- **Job:** right-hand side of a benchtop robot's base. It joins the deck, a portal column and the sheet metal plinth, and passes cables up the column.
- **Datum:** x inward from the outer face, y back from the front end, z up from the underside.
- **Ends:** closes the 542 mm between fascia and rear panel.
- **Deck:** 12 mm thick, edge at x 30.2, top flush at z 74. M5 threads at x 40, y 34, 184, 334, 504; 4 mm dowels at x 40, y 54 and 314.
- **Column:** foot 30 x 112 mm on top, centred at x 15, y 365. M6 threads at x 15, y 314.5, 341, 389, 415.5; 4 mm dowel at x 22.5, y 415.5. The opposite column fixes the portal's sideways place.
- **Cables:** 14 mm way at x 15, y 402.5, leaving inward at z 31.
- **Plinth:** flange under the rail, M5 screws at x 19, y 44, 269, 474.
- **Load:** 35 N m from the column, tipping it sideways.
- **Number:** 300 a year.

Everything here lies along one straight line, so a constant section does most of the work. I extrude it in 6063-T6, saw it to 542 mm, rout the dowel holes in one clamping, and drill and tap the rest in a jig.

The section is a box 30 x 74 mm with 4 mm side walls and 6 mm top and bottom. A ledge 18 mm wide and 6 mm thick carries the deck from below, so the deck's top ends flush.

The column's four M6 screws sit inside the box, with their heads under the top wall. Holes of 11 mm in the bottom wall let them in. Tipping over half the 30 mm width puts 35 / 0.015 = 2.3 kN on the four, about 580 N each.

One deck dowel has a round hole, and the other a slot along the rail. The column's dowel has a slot across the rail, because the other column already sets the sideways place. The bottom wall is tapped M5 for the plinth.

CAD program (CadQuery, mm):

```python
"""Right side rail. Here x runs outward from the middle of the 30 mm box, and y runs back from the robot's front, 56 mm ahead of the rail's front end: the brief's x is 15 - x, its y is y - 56, and z is the same."""

import cadquery as cq

CLEAR = {3: 3.4, 4: 4.5, 5: 5.5, 6: 6.6, 8: 9}  # ISO 273 medium
COUNTERBORE = {3: 6.5, 4: 7.8, 5: 9.5, 6: 11}
DOWEL_D = 4
PIN_FIT = 0.02
DOWEL_SLOT = (DOWEL_D + 2, DOWEL_D + PIN_FIT)
BASE_W, BASE_D, DECK_Z, LIP_Z = 720, 600, 155, 81
DECK_T = 12
SIDE_W, SIDE_WALL, SIDE_FLANGE, LEDGE_W = 30, 4, 6, 18  # walls and ledge
INNER_X, SIDE_X = BASE_W / 2 - SIDE_W, (BASE_W - SIDE_W) / 2
FASCIA_D = 56
STEEL_T = 2
REAR_Y = BASE_D - STEEL_T
LEDGE_SCREW_X = INNER_X - 10
LEDGE_SCREW_Y = (90, 240, 390, 560)
LEDGE_DOWEL_Y = (370, 110)
PLINTH_SCREW_X, PLINTH_SCREW_Y = 341, (100, 325, 530)
COLUMN_Y = 365
COLUMN_D = 112
COLUMN_MID = COLUMN_Y + COLUMN_D / 2
COLUMN_PORTS = (-50.5, -24, 24, 50.5)
WAYS, WAY_Z = ((0, 18), (37.5, 14)), 112  # cable ways down the columns: place and hole
FOOT_DOWEL = (7.5, COLUMN_PORTS[-1])

height, half = DECK_Z - LIP_Z, SIDE_W / 2
ledge = height - DECK_T
length, mid_y = REAR_Y - FASCIA_D, (REAR_Y + FASCIA_D) / 2

# x, z and corner radius
rim = [
    (-half, 0, 1),
    (half, 0, 2),
    (half, height, 0.5),
    (-half, height, 1),
    (-half, ledge, 0),
    (-half - LEDGE_W, ledge, 1),
    (-half - LEDGE_W, ledge - SIDE_FLANGE, 1),
    (-half, ledge - SIDE_FLANGE, 2),
]
rail = (
    cq.Workplane("XZ", origin=(0, REAR_Y, 0))
    .polyline([(x, z) for x, z, _ in rim])
    .close()
    .extrude(length)
)
for x, z, radius in rim:
    if radius:
        rail = rail.edges(cq.selectors.NearestToPointSelector((x, mid_y, z))).fillet(radius)

cavity = (
    cq.Workplane("XZ", origin=(0, REAR_Y, height / 2))
    .rect(SIDE_W - 2 * SIDE_WALL, height - 2 * SIDE_FLANGE)
    .extrude(length)
    .edges("|Y")
    .fillet(1.5)
)
rail = rail.cut(cavity)

# column screws, counterbored from below, and plinth screws
ports = [(0, COLUMN_MID + y) for y in COLUMN_PORTS]
rail = (
    rail.copyWorkplane(cq.Workplane("XY"))
    .pushPoints(ports)
    .circle(CLEAR[6] / 2)
    .cutThruAll()
    .pushPoints(ports)
    .circle(COUNTERBORE[6] / 2)
    .cutBlind(SIDE_FLANGE)
    .pushPoints([(PLINTH_SCREW_X - SIDE_X, y) for y in PLINTH_SCREW_Y])
    .circle(5 / 2)
    .cutBlind(SIDE_FLANGE)
)

# ledge screws, a slip hole for the first dowel, and a slot that points to it for the second
ledge_x = LEDGE_SCREW_X - SIDE_X
rail = (
    rail.copyWorkplane(cq.Workplane("XY", origin=(0, 0, ledge)))
    .pushPoints([(ledge_x, y) for y in LEDGE_SCREW_Y])
    .circle(CLEAR[5] / 2)
    .cutBlind(-SIDE_FLANGE)
    .pushPoints([(ledge_x, LEDGE_DOWEL_Y[0])])
    .circle((DOWEL_D + PIN_FIT) / 2)
    .cutBlind(-SIDE_FLANGE)
    .pushPoints([(ledge_x, LEDGE_DOWEL_Y[1])])
    .slot2D(*DOWEL_SLOT, angle=90)
    .cutBlind(-SIDE_FLANGE)
)

# column foot's dowel slot, and the cable way through the top and the inner wall
way_y, way_d = WAYS[1]
rail = (
    rail.copyWorkplane(cq.Workplane("XY", origin=(0, 0, height)))
    .pushPoints([(-FOOT_DOWEL[0], COLUMN_MID + FOOT_DOWEL[1])])
    .slot2D(*DOWEL_SLOT)
    .cutBlind(-SIDE_FLANGE - 2)
    .pushPoints([(0, COLUMN_MID + way_y)])
    .circle(way_d / 2)
    .cutBlind(-SIDE_FLANGE)
    .copyWorkplane(cq.Workplane("YZ"))
    .pushPoints([(COLUMN_MID + way_y, WAY_Z - LIP_Z)])
    .circle(way_d / 2)
    .cutBlind(-SIDE_W)
)

result = rail
```
